- Clamps the inner rings of a ball screw's fixed bearings through a collar, and must not work loose when the motor reverses.
- Screw end: M12 × 1 thread.
- Collar face: 17 mm outside diameter, 12.1 mm bore. This face is the datum.
- A shaft coupling begins 16 mm beyond the datum. The bearing housing's foot lies 19 mm below the axis.
- The screw must stay straight under the clamping force, as the bearings set where the tool returns to.
- Axial force from the screw: up to 2.7 kN in a driven overrun, besides the clamping force.
- It is tightened with an open spanner on the bench, before the coupling is there.
- Annual quantity 600.

A clamp face that isn't square to its thread bends the screw. So nose, clamp face and thread are finish-turned in one chucking from C45 bar. The face isn't ground afterwards, as a second set-up would lose its squareness to the thread.

The nose is 17 mm in diameter and 2 mm long, to match the collar. Behind it the body grows to 22 mm. At 12 mm long, the nut leaves 4 mm to the coupling and has 12 turns of thread. The overrun force alone shears them at about 2,700 / (π × 11.4 × 6) = 13 MPa.

Two flats, 19 mm apart and 6 mm long, at the outer end take the spanner. They stop short of the nose, which keeps the body round behind the clamp face.

Against loosening, a radial M4 hole 7 mm from the face takes a set screw with a soft tip, which grips the screw's thread without marking it. The hole enters the round side, a quarter turn from the flats. The nut is blackened.

The model, in build123d:

```python
"""Locknut."""

from build123d import *

LEAD_IN = 0.5
JOURNAL_D = 12
COLLAR_D = 17
LOCKNUT_D = 22
LOCKNUT_L = 12
LOCKNUT_FLATS = 19
LOCKNUT_NOSE = 2
LOCKNUT_FLAT_L, SET_SCREW_Z = 6, 7


def row(middle, pitch, count):
    return [middle + (i - (count - 1) / 2) * pitch for i in range(count)]


STANDING = (Align.CENTER, Align.CENTER, Align.MIN)
HANGING = (Align.CENTER, Align.CENTER, Align.MAX)
ALONG_X = (1, 0, 0)
AGAINST_X = (-1, 0, 0)
ALONG_Y = (0, 1, 0)


def on_end(places, x, way=ALONG_X):
    """Planes square to the x axis, at x and the (y, z) places; way points out of the metal."""
    return [Plane((x, y, z), x_dir=ALONG_Y, z_dir=way) for y, z in places]


def holes(planes, d, depth):
    with Locations(*planes):
        Cylinder(d / 2, depth, align=HANGING, mode=Mode.SUBTRACT)


with BuildPart() as nut:
    Cylinder(COLLAR_D / 2, LOCKNUT_NOSE, align=STANDING)
    with Locations((0, 0, LOCKNUT_L)):
        Cylinder(LOCKNUT_D / 2, LOCKNUT_L - LOCKNUT_NOSE, align=HANGING)
    chamfer(nut.edges().group_by(Axis.Z)[-1], LEAD_IN)
    with Locations(*[(0, y, LOCKNUT_L) for y in row(0, LOCKNUT_FLATS + LOCKNUT_D, 2)]):
        Box(LOCKNUT_D, LOCKNUT_D, LOCKNUT_FLAT_L, align=HANGING, mode=Mode.SUBTRACT)
    Hole(JOURNAL_D / 2)
    holes(on_end([(0, SET_SCREW_Z)], -LOCKNUT_D / 2, AGAINST_X), 4, LOCKNUT_D / 2)

result = nut.part
```
